A coloured armour panel for the outside of a toy robot's right thigh. It decorates the leg and hides two screws. Places are from the hip axis, forward and down, in mm.

- It lies on the thigh's curved ABS shell, whose wall is 1.8 mm.
- The shell has three 3.1 mm holes, square to the leg's seam: at 0, 0; at 21, 16; and at 4, 29.
- The screw wells to cover are 5 mm wide, at 19, 27 and 3, 12.
- The seam must stay free, as the thigh is closed before the panel goes on.
- Children will pull at it and may lift the robot by it: 8.3 N. It need never come off again.
- Indoor use; 100,000 a year.

Since the panel never comes off, cement is the cheapest hold, and ABS on ABS bonds well. Colour goes into the plastic, so wear doesn't show.

Three 3 mm pegs stand in the shell's holes and reach 4 mm below its surface. In a 1.8 mm wall they offer about 50 mm² of joint, so 8.3 N puts 0.5 MPa on the cement even when one peg takes it all.

The underside follows the thigh with a gap of 0.1 mm, which keeps the panel from rocking on high spots. The panel is 1.6 mm thick, with a middle field raised by another 1.1 mm and a round dimple in it. Its outline covers both wells, wraps round the front of the thigh and ends 2.5 mm short of the seam. All pegs point the same way, so the injection mould opens straight, without slides.

CAD program (FreeCAD, mm):

```python
"""Right thigh panel.

u (X) points back and v (Y) up, with the hip axis at u = 0, v = 158; w (Z) is the pull, with the leg's seam at w = 0.
It is drawn as the left panel and mirrored at the end, so that its outside faces -w.
"""

import math
import FreeCAD as App
import Part
from FreeCAD import Vector

DRAFT, LEAST_DRAFT = 1.0, 0.6
GAP = 0.1  # under a trim panel
PEG_D = 3.0
HIP_Z = 158


def tan(degrees):
    return math.tan(math.radians(degrees))


def pairwise(items):
    return list(zip(items, items[1:]))


def bisect(values, value):
    """How many of the rising values lie at or below the given one."""
    return sum(1 for x in values if x <= value)


def inset(points, by):
    """The outline with every side moved inward."""
    turn = math.copysign(1, sum(a[0] * b[1] - a[1] * b[0] for a, b in pairwise([*points, points[0]])))
    ways = [Vector(b[0] - a[0], b[1] - a[1], 0).normalize() for a, b in pairwise([points[-1], *points, points[0]])]
    moves = [(a + b) * (turn * by / (1 + a.dot(b))) for a, b in pairwise(ways)]
    return [(u - move.y, v + move.x) for (u, v), move in zip(points, moves)]


def flat(points):
    return Part.Face(Part.makePolygon([*points, points[0]]))


def block(points, w0, w1, draft=0.0):
    """An outline at w0, drawn out to w1 and widening on the way by its draft."""
    a = [Vector(u, v, w0) for u, v in points]
    b = [Vector(u, v, w1) for u, v in inset(points, -abs(w1 - w0) * tan(draft))]
    sides = [flat([a[k - 1], a[k], b[k], b[k - 1]]) for k in range(len(points))]
    return Part.Solid(Part.Shell([flat(a), *sides, flat(b)]))


def ball(centre, d):
    return Part.makeSphere(d / 2, centre).rotated(centre, Vector(0, 0, 1), math.degrees(math.atan2(0.8, 0.6)))


def eased(rows, count):
    """Rows at even steps, on curves that pass through the given ones and never overshoot them."""
    steps = [math.hypot(b[0] - a[0], max(abs(q - p) for p, q in zip(a[1:], b[1:]))) for a, b in pairwise(rows)]
    rates = [[(q - p) / step for p, q in zip(a, b)] for (a, b), step in zip(pairwise(rows), steps)]
    slopes = [rates[0], *([2 * p * q / (p + q) if p * q > 0 else 0 for p, q in zip(a, b)] for a, b in pairwise(rates)), rates[-1]]
    run, out = [0], []
    for step in steps:
        run.append(run[-1] + step)
    for i in range(count):
        s = run[-1] * i / (count - 1)
        k = min(bisect(run, s), len(steps)) - 1
        t, h = (s - run[k]) / steps[k], steps[k]
        out.append([(1 + 2 * t) * (1 - t) ** 2 * a + t * (1 - t) ** 2 * h * p + t * t * (3 - 2 * t) * b + t * t * (t - 1) * h * q
                    for a, b, p, q in zip(rows[k], rows[k + 1], slopes[k], slopes[k + 1])])
    return out


def grown(rows, grow, count):
    """Even rows (v, u0, u1, height) of the surface that lies grow outside the given one."""
    fine = eased(rows, 300)
    along, low, high = [r[0] for r in fine], rows[0][0], rows[-1][0]

    def row_at(v):
        k = min(max(bisect(along, v), 1), len(fine) - 1)
        t = (v - along[k - 1]) / (along[k] - along[k - 1])
        return [a + t * (b - a) for a, b in zip(fine[k - 1], fine[k])]

    out = []
    angles = [math.radians(a) for a in range(-90, 91, 3)]
    for v, *_ in eased(rows, count):
        v += grow * (2 * (v - low) / (high - low) - 1)
        near = [(row_at(v + grow * math.sin(a)), grow * math.cos(a)) for a in angles
                if low - 1e-6 <= v + grow * math.sin(a) <= high + 1e-6]
        out.append((v, -max(by - r[1] for r, by in near), max(r[2] + by for r, by in near), max(r[3] + by for r, by in near)))
    return out


def section(row, look, past, tilt):
    """Half the outline at one row, from seam to seam; it leans in for draft and starts a little past the seam."""
    v, u0, u1, high = row
    crown = u0 + (u1 - u0) * look[2]

    def point(end, s, t):
        w = t * (high + past) - past
        return Vector(crown + (end - crown) * s - math.copysign(w * tan(DRAFT) * s, end - crown), v + w * tilt, w)

    quarters = [[point(end, s, t) for s, t in ((1, 0), (0.995, p / 2), (0.95, p), (0.5 + q / 2, 0.5 + p / 2), (q, 0.93))]
                for end, (p, q) in zip((u0, u1), look[:2])]
    spots = [*quarters[0], point(u0, 0, 1.07), *quarters[1][::-1]]
    edges = []
    for k in range(0, 10, 2):
        curve = Part.BezierCurve()
        curve.setPoles(spots[k:k + 3])
        edges.append(curve.toShape())
    return Part.Wire([*edges, Part.makeLine(spots[-1], spots[0])])


def form(shape, grow=0.0):
    """The outer half of a sculpted body, grown all round.

    shape: (look, rows). A row is (v, u0, u1, height at +w).
    A look is (quarter at u0, quarter at u1, place of the crown); a quarter is the two corners of a facet.
    """
    look, rows = shape
    rows = grown(rows, grow, 4 * len(rows) + 4)
    low, high = rows[0][0], rows[-1][0]
    wires = [section(r, look, 1 - grow / 4, tan(DRAFT) * (low + high - 2 * r[0]) / (high - low)) for r in rows]
    return Part.makeLoft(wires, True, False, False, 8)


def height(solid, at):
    """How far the solid reaches from the seam at a place."""
    line = Part.makeLine(Vector(*at, -5), Vector(*at, 60))
    return max(vertex.Z for vertex in solid.common(line).Vertexes)


def peg(at, root, tip, d=PEG_D, draft=0.0):
    """A peg with a lead-in at its tip."""
    end = d / 2 - (root - tip) * tan(draft)
    lead_in = Part.makeCone(end - 0.4, end, 0.4, Vector(*at, tip))
    return lead_in.fuse(Part.makeCone(end, d / 2, root - tip - 0.4, Vector(*at, tip + 0.4)))


HIP = (0, HIP_Z)
THIGH = (((0.42, 0.52), (0.6, 0.5), 0.52), (
    (103, -19, 4, 13), (107, -25, 6, 16), (114, -29.5, 8, 17.5), (122, -31.5, 15, 18), (131, -32.5, 17, 18.5), (141, -32, 18, 18),
    (151, -29.5, 18, 15.5), (161, -23, 17, 12), (167.5, -14, 13, 9), (171.5, -4, 5, 6)))
THIGH_PANEL = [(-36, 148), (-17, 149.5), (-13, 158), (-8, 163), (-2, 164.5), (4, 162), (7.5, 155), (6.5, 143), (1, 131), (3, 122), (-5, 120), (-14, 125.3), (-36, 125)]
THIGH_PANEL_T, THIGH_DIMPLE = 1.7, (-15, 139)
THIGH_PEGS = [(-21, 142), (-4, 129), HIP]


def panel_pegs(shape, places):
    """Pegs under a trim panel, which reach through the shell's wall."""
    body = form(shape)
    tops = [height(body, at) for at in places]
    return [peg(at, top + 0.9, top - 4, draft=LEAST_DRAFT) for at, top in zip(places, tops)]


def make_left_thigh_panel():
    outside = form(THIGH, THIGH_PANEL_T)
    top = height(outside, THIGH_DIMPLE)
    panel = outside.common(block(THIGH_PANEL, 30, 2.5, DRAFT))
    raised = block([(-24, 145), (-14, 146.5), (-9, 156), (-2, 160), (3, 153), (2, 143), (-4, 130), (-13, 129), (-24, 128)], 30, 5, DRAFT)
    panel = panel.fuse(form(THIGH, THIGH_PANEL_T + 1.1).common(raised))
    panel = panel.cut(ball(Vector(*THIGH_DIMPLE, top + 7.6), 16))
    panel = panel.cut(form(THIGH, GAP))
    return panel.fuse(panel_pegs(THIGH, THIGH_PEGS)).removeSplitter()


result = make_left_thigh_panel().mirror(Vector(0, 0, 0), Vector(0, 0, 1))
Part.show(result)
```
